A transfer car's travel gearbox sits on its axle and must be kept from turning by a bracket on the side beam, through a 16 mm shoulder screw that runs along the track with a 40 mm rubber bush on either side of the bracket. From the screw's axis, the beam's side face is 87.5 mm away and its top is 25 mm lower; the beam is 100 mm wide and 180 mm high with 12 mm corner radii, and its top is free here. Bracket and bushes share 37 mm of length, each bush is 15 mm thick when free and wants to be squeezed by about 2.5 mm, and the brake pushes with 2,330 N either way along the screw; 150 a year, -30 to +40 °C.

The force acts square to the bracket, so the plate bends like a shelf, and its weld to the beam is the point to look after.

The stack fixes the thickness: 37 - 2 × 12.5 = 12 mm. It is laser-cut from S235 and welded to the beam. The plate spans the beam's full 180 mm height, but the side welds end 12 mm above the underside, where the tube's lower corner curves away from the plate. At the top it reaches over the beam as a saddle 88 mm long, with a 12 mm inner radius to match the tube's corner. The welds can therefore run round that corner instead of ending where the plate bends most.

At the beam's face the moment is 2,330 N × 87.5 mm = 204 N m. If only 110 mm of the plate's height works, the stress is 77 MPa.

The hole is 20 mm, which leaves 2 mm all round the shoulder, so the rubber carries the load and not the steel.

The part in CadQuery (millimetres):

```python
"""Travel torque plate. About its bolt; both faces are welded up the beam's side, round its corner and across its top."""

import cadquery as cq

GAUGE = 900
BEAM_W = 100
BEAM_H = 180
BEAM_T = 6
BEAM_DROP = 70  # underside below the axles
TRAVEL_GEAR_WIDTH, TRAVEL_GEAR_ABOVE = 135, 170
TRAVEL_GEAR_Y = -GAUGE / 2 - 70 - TRAVEL_GEAR_WIDTH / 2
TORQUE_IN = 35
TORQUE_PLATE_T, SADDLE_TOE, SADDLE_RIDGE = 12, 10, 30  # the travel torque plate reaches over the beam's top as a saddle
SHOULDER_D = 16

beam, low = -TRAVEL_GEAR_Y - (GAUGE + BEAM_W) / 2, TORQUE_IN - TRAVEL_GEAR_ABOVE - BEAM_DROP
top, toe = low + BEAM_H, beam + BEAM_W - 2 * BEAM_T
beam_corner = cq.selectors.NearestToPointSelector((beam, top, TORQUE_PLATE_T / 2))

result = (
    cq.Workplane("XY")
    .polyline([(beam, low), (beam, top), (toe, top), (toe, top + SADDLE_TOE), (beam + SADDLE_RIDGE, 25), (-20, 25), (-62, -55), (-62, low)])
    .close()
    .extrude(TORQUE_PLATE_T)
    .edges(cq.selectors.ParallelDirSelector(cq.Vector(0, 0, 1)) - beam_corner)
    .fillet(3)
    .edges(beam_corner)
    .fillet(2 * BEAM_T)
    .faces(">Z")
    .workplane(origin=(0, 0, 0))
    .hole(SHOULDER_D + 4)
)
```
